The plate ties four finger knuckles to the end of a hand shell that is 74 by 35 mm outside at this level, and six thin stainless legs join its underside to the shell. Each knuckle block is 16 mm wide, with 0.8 mm chamfers along the sides of its foot, and needs a flat seat square to its finger: from the index seat the centres lie at 0/0, 17/4.5, 35.5/-2 and 52.5/-5.5 mm (toward the little finger/toward the fingertips), leaning 6.5° and 3° to the thumb side, then 3.5° and 6° the other way. The shell's outside passes 11 mm from the index centre on the thumb side and 14 mm from it on the palm side. From each centre, M2 screws stand 5 mm to either side and 1.3 mm toward the palm, and one 9 mm toward the back, with a 4.5 mm lead hole 5 mm toward the little finger and 3.6 mm toward the back; a finger pulls with 74 N and 3.1 N·m, sweat gets in, and 300 plates are needed a year.

Four seats at four heights and angles make a stepped plate. At 300 a year I mill the profile from bar, because bending sheet wouldn't hold the seats' angles to one another. Stainless 304 stands sweat and welds to the legs.

The plate is 2.5 mm thick, which gives an M2 screw six threads. Tipping over the plate's back edge, a loaded block pulls each of its two palm-side screws with about (3.1 N·m + 74 N × 13 mm)/(2 × 14.3 mm) = 140 N, which those threads carry.

Each step stands 0.2 mm clear of the lower block's side, so that the blocks locate on their seats and not on the risers. The underside's hollow corners have a radius of 1.55 mm, so a 3 mm cutter can run through them. At the feet of the three steps that would be too much: the round would reach 1.35 mm under the lower block, whose chamfer clears only 0.8 mm, so the index, ring and little finger's blocks would ride up 0.1 mm on it. These three corners have a radius of 1 mm, cut with a 2 mm ball-nosed cutter, and their rounds end 0.8 mm under the block, where its chamfer begins. The screw and lead holes are drilled square to their own seats, in a jig. The outline is about 68 by 25 mm with 3 mm cut corners, which leaves the shell a wall all round.

CAD program (OpenSCAD, mm):

```openscad
// Mounting plate. The index seat's centre lies at (-20.3, -3, 221); x runs toward the little finger, y toward the back and z toward the fingertips.

$fn = 96;
eps = 0.01;

// x, z and splay of each finger
INDEX = [-20.3, 221, -6.5];
MIDDLE = [-3.3, 225.5, -3];
RING = [15.2, 219, 3.5];
LITTLE = [32.2, 215.5, 6];
FINGERS = [INDEX, MIDDLE, RING, LITTLE];
KNUCKLE_Y = -3;
SLIDE = 0.2;
BLOCK_W = 16;
RECESS_Y = 9;
BLOCK_SCREWS = [[-5, -1.3], [5, -1.3], [0, RECESS_Y]];
LEAD_HOLE = [5, 3.6];
LEAD_HOLE_D = 4.5;
PLATE_T = 2.5;
PLATE_Y = [-15, 10];
PLATE_CORNER = 3;
PLATE_FILLET = 1.55;
FOOT_FILLET = 1;  // at the feet of the steps, clear of the lower blocks' 0.8 chamfers

function unit(v) = v / norm(v);

// The arc that rounds corner p between its neighbours a and b.
function arc(a, p, b, r) =
    let (d = unit(a - p), e = unit(b - p),
         half = acos(d * e) / 2,
         centre = p + unit(d + e) * r / sin(half),
         start = p + d * r / tan(half) - centre,
         from = atan2(start[1], start[0]),
         sweep = -sign(cross(d, e)) * (180 - 2 * half),
         n = ceil($fn / 4))
    [for (i = [0:n]) centre + r * [cos(from + sweep * i / n), sin(from + sweep * i / n)]];

// A flat face through corners [u, v, radius]; a radius of 0 leaves the corner sharp.
module outline(corners) {
    n = len(corners);
    p = [for (c = corners) [c[0], c[1]]];
    polygon([for (i = [0:n - 1])
        each corners[i][2] > 0
            ? arc(p[(i + n - 1) % n], p[i], p[(i + 1) % n], corners[i][2])
            : [p[i]]]);
}

// Lines in x and z, as [point, direction], along a finger's seat and square to it.
function seat_line(f, v) =
    [[f[0] + v * sin(f[2]), f[1] + v * cos(f[2])], [cos(f[2]), -sin(f[2])]];
function riser_line(f, u) =
    [[f[0] + u * cos(f[2]), f[1] - u * sin(f[2])], [sin(f[2]), cos(f[2])]];
function meet(a, b) = a[0] + a[1] * cross(b[0] - a[0], b[1]) / cross(a[1], b[1]);

// The corners, in x and z, of the plate's stepped face, or of one that is lower by drop. Each step stands beside the lower block.
function steps(drop = 0, hollows = []) =
    let (half = BLOCK_W / 2,
         riser = half + SLIDE + drop,
         risers = [riser_line(INDEX, -half), riser_line(INDEX, riser),
                   riser_line(RING, -riser), riser_line(LITTLE, -riser),
                   riser_line(LITTLE, half)],
         radius = drop > 0 ? PLATE_FILLET : FOOT_FILLET)
    [for (k = [0:3], j = [0:1])
        let (p = meet(seat_line(FINGERS[k], -drop), risers[k + j]))
        [p[0], p[1], len(search(2 * k + j, hollows)) > 0 ? radius : 0]];

module plate_profile() {
    lower = steps(PLATE_T, [2, 3, 5]);
    outline(concat(steps(0, [1, 4, 6]), [for (i = [7:-1:0]) lower[i]]));
}

// The plate seen from the fingers, with its corners cut.
module plate_plan() {
    top = steps();
    x0 = top[0][0];
    x1 = top[7][0];
    y0 = PLATE_Y[0];
    y1 = PLATE_Y[1];
    c = PLATE_CORNER;
    // the cuts run on past the plate's ends by eps
    polygon([[x0 + c, y0], [x1 - c, y0],
             [x1 + eps, y0 + c + eps], [x1 + eps, y1 - c - eps],
             [x1 - c, y1], [x0 + c, y1],
             [x0 - eps, y1 - c - eps], [x0 - eps, y0 + c + eps]]);
}

// A round hole, square to a seat, between two levels.
module rod(d, at, span) {
    translate([at[0], at[1], span[0]])
        cylinder(d = d, h = span[1] - span[0]);
}

difference() {
    intersection() {
        rotate([90, 0, 0])
            translate([0, 0, -PLATE_Y[1] - eps])
                linear_extrude(height = PLATE_Y[1] - PLATE_Y[0] + 2 * eps)
                    plate_profile();
        translate([0, 0, 200])
            linear_extrude(height = 40)
                plate_plan();
    }
    for (f = FINGERS)
        translate([f[0], KNUCKLE_Y, f[1]])
            rotate([0, f[2], 0]) {
                for (at = BLOCK_SCREWS)
                    rod(2, at, [-PLATE_T - 1, eps]);  // M2
                rod(LEAD_HOLE_D, LEAD_HOLE, [-PLATE_T - 8, 2]);
            }
}
```
